The aircraft's battery weighs 620 g, measures 148 × 45 × 44 and slides in from the right. Design what it lies on.

Coordinates: x aft from the nose, y right, z up from the ground.

- Battery: x 124 to 272, y −20.5 to 24.5, underside at z 34.
- Two bought straps, 16 wide and 1.5 thick, go round it at x 148.5 and 247.5.
- Separate end guides stand on the tray, each on two Ø3 pegs at y ±7: x 117.7 and 278.3. Their feet are 27.4 wide and reach x 114.7 and 281.3. Their lips cover 10 mm of the battery's ends.
- Front: a ring ends at x 111. Rear: a frame at x 306, 3 thick, has a mortise 16.3 × 3.3, centred on z 32.5.
- Below: a two-part shell, seamed at y 0. Its underside rises from z 4 at x 294 to z 14 at x 98; the wall is 1 mm. A Ø5 drain lies at x 297.

A landing loads the battery with 182 N (30 g) sideways or down. Water must run aft. 400 a year.

The floor must stand on a belly that rises about 9 mm along its length, and straps must pass beneath. That is a shape for sintering: PA12, with no mould for 400 a year.

The floor is only 1.5 thick, because a lengthwise web and four cross ribs, each 1.2, hold it up from the belly. The ribs stand about 50 mm apart, with one under each end of the battery. The web's foot widens to 14 mm and is 1 thick, so it also backs the shell's seam.

Slots 18 wide and 3 high let the straps through the web just under the floor. A curb 6 high along the left edge stops the battery as it slides in, and the straps then draw it against the curb. The curb ends short of the guides' lips.

Each rib has two openings near the belly for water, and a notch 5 wide runs right across the foot over the drain, at x 297. The foot is 1 thick and reaches 7 mm to either side of the seam, so with only a Ø5 hole over the drain, about 1 mm of water would stay beside it, against the rear frame. A tenon 16 wide enters the rear frame. Windows in the floor between the ribs save weight.

The model, in CadQuery:

```python
"""Battery tray. Carries the pack on a keelson and cross ribs that stand on the belly. The keelson's flange backs the seam.
Two straps pass through the keelson, and draw the pack down on the floor and back against the curb."""

import math
import cadquery as cq

GLUE = 0.05
PLAY = 0.3  # of a seat that is printed or laser-cut, on its diameter or width
PLY = 3  # the frame behind the tray, and the tenon that enters it
WALL = 1.2  # the tray's web and cross ribs
POD_HALF, BELLY, DECK, POD_R = 35, 4, 98, 17
NOSE_L = 98
POD_WALL = 1.0
POD_DRAFT = 1.2  # deck and belly fall away from the seam
POD_FRONT = [(NOSE_L, POD_HALF, 14, DECK, 32), (147, POD_HALF, 11, DECK, 28.5), (196, POD_HALF, 7.8, DECK, 23.5),
             (245, POD_HALF, 5, DECK, 19), (294, POD_HALF, BELLY, DECK, POD_R)]
FRAME_X = (306, 516, 578)  # front faces of the three frames
FLOOR_Z, FLOOR_TENON = 31, 8  # the battery tray's tenon in the frame behind it
TRAY_RIBS, TRAY_RIB_HALF, TRAY_CURB = 4, 22, 6  # the battery tray's cross ribs, and the curb behind the pack
GUIDE_T, GUIDE_LIP, GUIDE_PEG = 1.5, 10, 3  # the pack's end guides
GUIDE_FOOT = 9
STRIP_HALF, STRIP_T = 7, 1  # seam strips inside deck and belly
WEEP_X, WEEP_D = (297, 405), 5  # the shell's drains, of which the first lies under the tray
RING_L = 13
SINK = (21, 34, 16)
SINK_ROOM = 2
FLUE_HALF = SINK[0] / 2 + SINK_ROOM
BATTERY = (124, 272, -20.5, 24.5, FLOOR_Z + PLY, FLOOR_Z + PLY + 44)
PACK_X = (BATTERY[0] + BATTERY[1]) / 2
STRAP_X = (PACK_X - 49.5, PACK_X + 49.5)
STRAP_W = 16
STRAP_T = 1.5
PACK_ENDS = {-1: BATTERY[0] - PLAY, 1: BATTERY[1] + PLAY}  # the guides' faces, by the way that leads out of the pack
GUIDE_PEGS = {out: [(face + out * (GUIDE_FOOT - 3), y) for y in (-7, 7)] for out, face in PACK_ENDS.items()}


def block(x0, x1, y0, y1, z0, z1):
    return cq.Workplane("XY", origin=(x0, y0, z0)).box(x1 - x0, y1 - y0, z1 - z0, centered=False)


def pod_section(row, inset):
    x, half, low, high, r = row
    half, low, high = half - inset, low + inset, high - inset
    fall = half * math.tan(math.radians(POD_DRAFT))
    points = [(0, low), (half, low + fall), (half, high - fall), (0, high), (-half, high - fall), (-half, low + fall)]
    outline = cq.Wire.makePolygon([cq.Vector(x, y, z) for y, z in points], close=True)
    return outline.fillet2D(r - inset, [v for v in outline.Vertices() if abs(v.Center().y) > 1])


def pod_body(inset):
    """The room at inset under the pod's skin, from the nose to the second frame."""
    sections = [pod_section(row, inset) for row in POD_FRONT]
    straight = cq.Solid.extrudeLinear(sections[-1], [], cq.Vector(FRAME_X[1] - POD_FRONT[-1][0], 0, 0))
    return cq.Workplane(obj=cq.Solid.makeLoft(sections)).union(cq.Workplane(obj=straight))


def pack_mouth():
    """The lead-in round the pack's way in."""
    y, floor, top = BATTERY[3:]
    x0, x1, z0, z1 = PACK_ENDS[-1] - 0.6, PACK_ENDS[1] + 0.6, floor - 0.6, top + PLAY + 0.6
    return (cq.Workplane("XZ", origin=((x0 + x1) / 2, y, (z0 + z1) / 2))
            .rect(x1 - x0, z1 - z0).extrude(2, taper=20))


y0, y1, floor, _ = BATTERY[2:]
front, rear, back, under = PACK_ENDS[-1], PACK_ENDS[1], y0 - PLAY, floor - GUIDE_T
start, end = NOSE_L + RING_L, FRAME_X[0]
ribs = [front + (rear - front) * k / (TRAY_RIBS - 1) for k in range(TRAY_RIBS)]
hull, above_flange = pod_body(POD_WALL + GLUE), pod_body(POD_WALL + GLUE + STRIP_T)

tray = block(start, end, -STRIP_HALF, STRIP_HALF, 0, floor).cut(above_flange)
tray = tray.union(block(start, end, -WALL / 2, WALL / 2, 0, floor))
for x in ribs:
    x0, x1 = x - WALL / 2, x + WALL / 2
    rib = block(x0, x1, -TRAY_RIB_HALF, TRAY_RIB_HALF, 0, floor)
    for s in (-1, 1):
        rib = rib.cut(block(x0, x1, s * 11 - 3, s * 11 + 3, -5, under - 7).edges("|X").fillet(2.9))  # lets water run aft
    tray = tray.union(rib)
tray = tray.intersect(hull)
# a notch right across the foot lets the water beside it reach the drain
tray = tray.cut(block(WEEP_X[0] - WEEP_D / 2, WEEP_X[0] + WEEP_D / 2, -STRIP_HALF - 1, STRIP_HALF + 1, 0, 10))
for x in STRAP_X:
    tray = tray.cut(block(x - STRAP_W / 2 - 1, x + STRAP_W / 2 + 1, -WALL, WALL, under - 2 * STRAP_T, floor))

plate = block(start, end, -FLUE_HALF - WALL, FLUE_HALF + WALL, under, floor)
plate = plate.union(block(front - GUIDE_T, rear + GUIDE_T, back - GUIDE_T, y1, under, floor))
for a, b in zip(ribs, ribs[1:]):
    if not any(a < x < b for x in STRAP_X):
        plate = plate.cut(block(a + 6, b - 6, back + 5, -5, under, floor).edges("|Z").fillet(4))
    plate = plate.cut(block(a + 6, b - 6, 5, y1 - 5, under, floor).edges("|Z").fillet(4))
pegs = (cq.Workplane("XY", origin=(0, 0, under))
        .pushPoints(GUIDE_PEGS[-1] + GUIDE_PEGS[1]).circle((GUIDE_PEG + PLAY) / 2).extrude(GUIDE_T))
tray = tray.union(plate.cut(pegs))

tray = tray.union(block(front + GUIDE_LIP + PLAY, rear - GUIDE_LIP - PLAY, back - GUIDE_T, back, floor, floor + TRAY_CURB))
tray = tray.cut(pack_mouth())
# a tenon enters the frame behind the tray
tray = tray.union(block(end - 8, end + PLY, -FLOOR_TENON, FLOOR_TENON, FLOOR_Z, floor))

result = tray
```
